Between the knob and the cast aluminium head of a tile cutter's hand lever runs a straight rod. The head offers a socket 24 mm deep, 11 mm in diameter for the first 15 mm and 10 mm for the rest, and the rod must neither turn nor pull out of it. The knob is tapped M8. It seats on the rod 224 mm from the socket's mouth, takes up to 20 mm of thread beyond that seat, and has its centre 17 mm past it. A hand pushes there with up to 150 N across the rod, and wet hands and tile dust are part of the job. The yearly need is 50,000.

Bending at the socket's mouth decides the diameter. The moment is 150 N x 241 mm = 36,150 Nmm. An 11 mm bar sees 277 MPa, against a yield of 500 MPa for bright-drawn C45, while the same bar turned down to 9 mm would reach 505 MPa. The full 11 mm therefore starts right at the mouth.

Inside the socket, 14 mm of the rod is turned to 10.96 mm. It slips into the wide part and carries the bending. The last 10 mm is knurled, and 9 mm of it is pressed into the 10 mm hole, which stops the rod turning or pulling out.

At the other end a shoulder seats the knob, followed by a 2.5 mm thread relief and 17.5 mm of M8. The whole rod is 268 mm long, turned from bar and chromed against rust.

The model, in CadQuery:

```python
"""Lever rod. Origin on the tip that seats in the head; the knob is at +z."""

import cadquery as cq

HEAD_FRONT = -44
ROD_D = 11
KNOB_X = -285
KNOB_NECK = 22
ROD_SOCKET = 24
KNURL_L = 10
KNURL_HOLE = 10
KNURL_GRIP = 0.05
ROD_PLAY = 0.04
ROD_CHAMFER = 0.8
ROD_THREAD = 8
RELIEF_D = 6.2
RELIEF_L = 2.5
KNOB_RECESS = 5
KNOB_STUD = 20
ROD_L = HEAD_FRONT - KNOB_X - KNOB_NECK + ROD_SOCKET + KNOB_RECESS

steps = [(ROD_D - ROD_PLAY, ROD_SOCKET - KNURL_L), (ROD_D, ROD_L - ROD_SOCKET), (RELIEF_D, RELIEF_L), (ROD_THREAD, KNOB_STUD - RELIEF_L)]
rod = cq.Workplane("XY").circle((KNURL_HOLE + KNURL_GRIP) / 2).extrude(KNURL_L)
for d, length in steps:
    rod = rod.faces(">Z").workplane().circle(d / 2).extrude(length)
rod = rod.faces("<Z or >Z").edges().chamfer(ROD_CHAMFER)

result = rod
```
